Round outer shell of a robot's base, in full view; 150 a year. Datum: floor and vertical axis.

- Surrounds a deck of radius 236 and overlaps a plinth of radius 238 that ends at 96.
- The shell above, of inner radius about 244 at 357, slips 9 mm over its top.
- Four M4 supports end at height 363, radius 222, 35 and 75 degrees each side of the rear.
- A scanner looks out over the front 170 degrees. Its slot box, 44 high inside with its floor at 258, is bonded in.
- Front, height 232: a sensor panel's rim needs 204 x 32, corners 10; M3 screws at ±26 degrees.
- Rear, height 220: battery access 196 x 240 under a bent door; M3 screws at ±26 degrees, heights 108, 220, 332.
- Two 12 mm bars on rubber pass forward at x ±80, height 318.
- At most 560 wide; hand pushes of 100 N.

A seamless ring half a metre across, at 150 a year, suits vacuum forming: ABS with a finished wall of 3 mm, then routing, drilling and paint. The draw is 276 mm deep and stretches the sheet to about 3.1 times its area, so the sheet must start at 10 mm, which leaves 3.2 mm on average; a 3 mm sheet would end at about 1 mm. A plug pushes the hot sheet ahead into the tool, as it would otherwise thin most at the lip and the flange.

I form it in a hollow tool. The sheet shrinks away from the wall, so 1.1 degrees of draft is enough, and the tool's face sizes the lip that the upper shell slips over. The radius is 251 mm at the bottom. The lip is set in by 3.5 mm just below the top.

The top turns inward to a radius of 211 mm, which makes a flange for the four support screws. The slot opens about 172 degrees of the wall. A strip 10 mm high remains between it and the sensor opening, and another below the door opening, so the ring stays closed at its foot.

The bars pass through 16 mm holes, 2 mm clear all round, as they move on their rubber. Holes of 4 mm take melted-in M3 inserts for door and panel.

The part in CadQuery (millimetres):

```python
"""Drum."""

import math
import cadquery as cq

SIDES = (1, -1)  # left, right
CLEAR = {3: 3.4, 4: 4.5, 5: 5.5, 6: 6.6}  # clearance holes, ISO 273 medium
INSERT_HOLE = 4  # M3 heat-set inserts
WALL = 3  # formed ABS shells


def grid(xs, ys):
    return [(x, y) for x in xs for y in ys]


def polar(r, degrees, x0=0, y0=0):
    return x0 + r * math.cos(math.radians(degrees)), y0 + r * math.sin(math.radians(degrees))


def tan(degrees):
    return math.tan(math.radians(degrees))


DRUM_Z, DRUM_R, DRUM_DRAFT, SEAM_Z = 90, 251, 1.1, 357
DRUM_TOP, DRUM_STEP, DRUM_OPENING_R = 366, 3.5, 211  # the lip under the skirt
SLOT_Z, SLOT_H, SLOT_END = 258, 44, 12.5  # the centre line of the slot's cutter stops this many degrees short of each side; its round ends cut about 8 further
SLOT_CUTTER_D, SLOT_CUTTER_R = 80, 262
LONG_PILLARS = [polar(222, a) for a in (15, 55, 125, 165)]
SENSOR_Z = 232
SENSOR_OPENING = (204, 32, 10)
SENSOR_SCREW_ANGLE = 26
DEPTH_Y = -244
DOOR_Z = 220
DOOR_W = 232
DOOR_H = 252
DOOR_OPENING = (196, 240, 10)
DOOR_SCREWS = grid((25.7, -25.7), (112, 0, -112))  # degrees round the door, and height
UPRIGHT_X = 80
STAY_Z = 318
STAY_WAY_D = 16
STAYS = grid((UPRIGHT_X, -UPRIGHT_X), (STAY_Z,))


def across_y(y):
    """A workplane at y with the robot's x and z, facing forward."""
    return cq.Workplane("XZ", origin=(0, y, 0))


def drum_radius(z):
    return DRUM_R - (z - DRUM_Z) * tan(DRUM_DRAFT)


def drum_body(wall=0, bottom=DRUM_Z):
    rim, drop = drum_radius(SEAM_Z) - wall, wall * tan(22.5)
    shoulder_edge = (rim, SEAM_Z - DRUM_STEP - drop)
    lip_root = (rim - DRUM_STEP, SEAM_Z - drop)
    top_edge = (rim - DRUM_STEP - 0.3, DRUM_TOP - wall)
    half = cq.Sketch().polygon([
        (0, bottom), (drum_radius(bottom) - wall, bottom), shoulder_edge, lip_root,
        top_edge, (0, DRUM_TOP - wall), (0, bottom),
    ])
    for corner, radius in ((shoulder_edge, 6 - wall), (lip_root, 2 + wall), (top_edge, 6 - wall)):
        half = half.vertices(cq.selectors.NearestToPointSelector((*corner, 0))).fillet(radius).reset()
    return (
        cq.Workplane("XZ")
        .placeSketch(half)
        .revolve(360, (0, 0, 0), (0, 1, 0))
        .rotate((0, 0, 0), (0, 0, 1), 90)
    )


DOOR_R = drum_radius(DOOR_Z + DOOR_H / 2)


def door_crown(z):
    """How far back the middle of the door's inside lies, when its side edges rest on the drum."""
    reach = lambda r: math.sqrt(r ** 2 - (DOOR_W / 2) ** 2)
    return reach(drum_radius(z)) + DOOR_R - reach(DOOR_R) + 0.02


def radial(r, degrees, z, y0=0):
    """A plane on an upright cylinder round (0, y0), facing outward."""
    return cq.Plane(
        origin=(*polar(r, degrees, 0, y0), z),
        xDir=(*polar(1, degrees + 90), 0),
        normal=(*polar(1, degrees), 0),
    )


DOOR_TILT = math.degrees(math.atan2(door_crown(DOOR_Z) - door_crown(DOOR_Z + 100), 100))
DOOR_AT = cq.Location((0, door_crown(DOOR_Z), DOOR_Z), (1, 0, 0), DOOR_TILT)
DOOR_FACES = [cq.Plane(DOOR_AT * radial(DOOR_R, 90 + a, z, -DOOR_R).location) for a, z in DOOR_SCREWS]
SENSOR_INSERT_FACES = [radial(drum_radius(SENSOR_Z), 270 + side * SENSOR_SCREW_ANGLE, SENSOR_Z) for side in SIDES]

drum = drum_body().cut(drum_body(WALL, DRUM_Z - 1))
drum = drum.cut(cq.Workplane("XY").circle(DRUM_OPENING_R).extrude(DRUM_TOP + 10))
drum = drum.cut(cq.Workplane("XY").pushPoints(LONG_PILLARS).circle(CLEAR[4] / 2).extrude(DRUM_TOP + 10))

# lidar slot
start, end = 180 + SLOT_END, 360 - SLOT_END
slot_in, slot_out = SLOT_CUTTER_R - SLOT_CUTTER_D / 2, SLOT_CUTTER_R + SLOT_CUTTER_D / 2
slot = (
    cq.Workplane("XY", origin=(0, 0, SLOT_Z))
    .moveTo(*polar(slot_out, start))
    .threePointArc(polar(slot_out, 270), polar(slot_out, end))
    .threePointArc(polar(SLOT_CUTTER_D / 2, end + 90, *polar(SLOT_CUTTER_R, end)), polar(slot_in, end))
    .threePointArc(polar(slot_in, 270), polar(slot_in, start))
    .threePointArc(polar(SLOT_CUTTER_D / 2, start - 90, *polar(SLOT_CUTTER_R, start)), polar(slot_out, start))
    .close()
    .extrude(SLOT_H)
)
drum = drum.cut(slot)

width, height, corner = SENSOR_OPENING
drum = drum.cut(
    across_y(DEPTH_Y).center(0, SENSOR_Z).rect(width, height).extrude(40, both=True).edges("|Y").fillet(corner)
)
drum = drum.cut(across_y(-DRUM_R).pushPoints(STAYS).circle(STAY_WAY_D / 2).extrude(-40))

width, height, corner = DOOR_OPENING
drum = drum.cut(
    across_y(DRUM_R).center(0, DOOR_Z).rect(width, height).extrude(40).edges("|Y").fillet(corner)
)

for face in [*DOOR_FACES, *SENSOR_INSERT_FACES]:
    drum = drum.cut(cq.Workplane(face).workplane(offset=1).circle(INSERT_HOLE / 2).extrude(-(WALL + 2)))

result = drum
```
